A battery hatch on a drone is held at its front by one M3 x 10 button-head screw, undone at every battery change. Your part carries the screw's force from the head down to a fixed post, so that the hatch's 1 mm skin isn't clamped.

Take the post's top as z 0 and the screw's axis as centre. The post has an M3 insert 5 mm deep, flush with its top. The hatch's inner face is 10.9 mm above it on the axis and rises aft by about 1 in 4. The hatch has a 7 mm hole over the screw, whose head is 5.7 mm across. Your part stays on the hatch when that comes off. Suction adds about 10 N to the screw's own pull. It sits in the shade under a white cover. 120 a year.

The job is a short column in compression, out of the sun, so a printed PETG piece will do. It stands on its flat seat to print.

It is a cylinder 14 mm across. Its top is cut to the slope of the hatch's inner face, with a 0.17 mm glue gap. That face is so nearly flat that the boss would also bed on it when turned, and then lean by up to 27°. So it is bonded in on the drone: it stands on the post with its high side aft, the hatch goes on over it, and the screw holds it down on the post while the glue sets.

The screw's seat is 5 mm above the post. A 10 mm screw then has 5 mm in the boss and 5 mm in the insert, which is the insert's full depth. Above the seat a 6.5 mm counterbore clears the head and leaves 3.75 mm of wall round it. The hole for the shank is 3.4 mm.

The model, in CadQuery:

```python
"""Hatch boss, in the drone's axes: x runs aft from the nose, z up from the ground. The post's top is at z = 282, the screw's axis at x = 133, y = 0."""

import math
import cadquery as cq

SIDES = (-1, 1)
BOND = 0.17  # glue line on a formed skin
HULL = [(0, 224, 228, 2, 2), (4, 219, 233, 7, 2), (15, 210, 244, 17, 2.1), (25, 202, 252, 25, 2.2), (47, 191, 265, 38, 2.3),
        (78, 183, 279, 49, 2.4), (121, 177, 291, 60, 2.5), (179, 172, 304, 70, 2.5), (269, 168, 320, 78, 2.5),
        (361, 167, 330, 80, 2.5), (480, 167, 336, 80, 2.5), (561, 168, 331, 79, 2.5), (700, 172, 316, 73, 2.5),
        (820, 176, 304, 64, 2.5), (961, 182, 293, 52, 2.4), (1064, 186, 283, 43, 2.3), (1175, 191, 266, 34, 2.1),
        (1280, 198, 248, 25, 2), (1300, 199, 244, 23, 2)]
HULL_WALL = 1.0
CAP_X = 22
RING_SEAM = 361
HATCH_SCREW_X = 133
HATCH_SEAT_Z = 282


def between(rows, x):
    """The row at x, on smooth curves through the given rows."""
    k = min(max(sum(row[0] <= x for row in rows) - 1, 0), len(rows) - 2)

    def rate(i):
        return [(b - a) / (rows[i + 1][0] - rows[i][0]) for a, b in zip(rows[i], rows[i + 1])]

    def slope(i):
        return [2 * p * q / (p + q) if p * q > 0 else 0 for p, q in zip(rate(max(i - 1, 0)), rate(min(i, len(rows) - 2)))]

    h = rows[k + 1][0] - rows[k][0]
    t = (x - rows[k][0]) / h
    return [(1 + 2 * t) * (1 - t) ** 2 * a + t * (1 - t) ** 2 * h * p + t * t * (3 - 2 * t) * b + t * t * (t - 1) * h * q
            for a, b, p, q in zip(rows[k], rows[k + 1], slope(k), slope(k + 1))][1:]


def steps(first, last, count):
    return [first + (last - first) * k / count for k in range(count + 1)]


def station(rows, x, inset=0):
    """Bottom, top, half width and fullness of a body at x, a wall's thickness inside its surface."""
    low, high, half, full = between(rows, x)
    lean = [math.hypot(1, b - a) for a, b in zip(between(rows, x - 0.5), between(rows, x + 0.5))]
    return low + inset * lean[0], high - inset * lean[1], half - inset * lean[2], full


def oval(x, low, high, half, full):
    """A body's section at x: two flanks that meet at the keel and the crown with a little draft."""
    flanks = []
    for side in SIDES:
        points = []
        for a in steps(0, math.pi, 12):
            r = (abs(math.cos(a)) ** full + abs(math.sin(a)) ** full) ** (-1 / full)
            points.append(cq.Vector(x, side * half * r * math.sin(a), (low + high) / 2 + (high - low) / 2 * r * math.cos(a)))
        ways = [cq.Vector(0, way * side, -0.03) * (half * math.pi / 12) for way in (1, -1)]
        flanks.append(cq.Edge.makeSpline(points, tangents=ways, parameters=list(range(13)), scale=False))
    return cq.Wire.assembleEdges(flanks)


def body(rows, stations, inset=0):
    return cq.Workplane(obj=cq.Solid.makeLoft([oval(x, *station(rows, x, inset)) for x in stations]))


NOSE_STATIONS = steps(CAP_X - 10, RING_SEAM + 15, 28)

result = (
    cq.Workplane("XY", origin=(HATCH_SCREW_X, 0, HATCH_SEAT_Z))
    .circle(7)
    .extrude(20)
    .faces(">Z")
    .workplane(origin=(HATCH_SCREW_X, 0, HATCH_SEAT_Z + 20))
    .cboreHole(3.4, 6.5, 20 - 5)
    .intersect(body(HULL, NOSE_STATIONS, HULL_WALL + BOND))
)
```
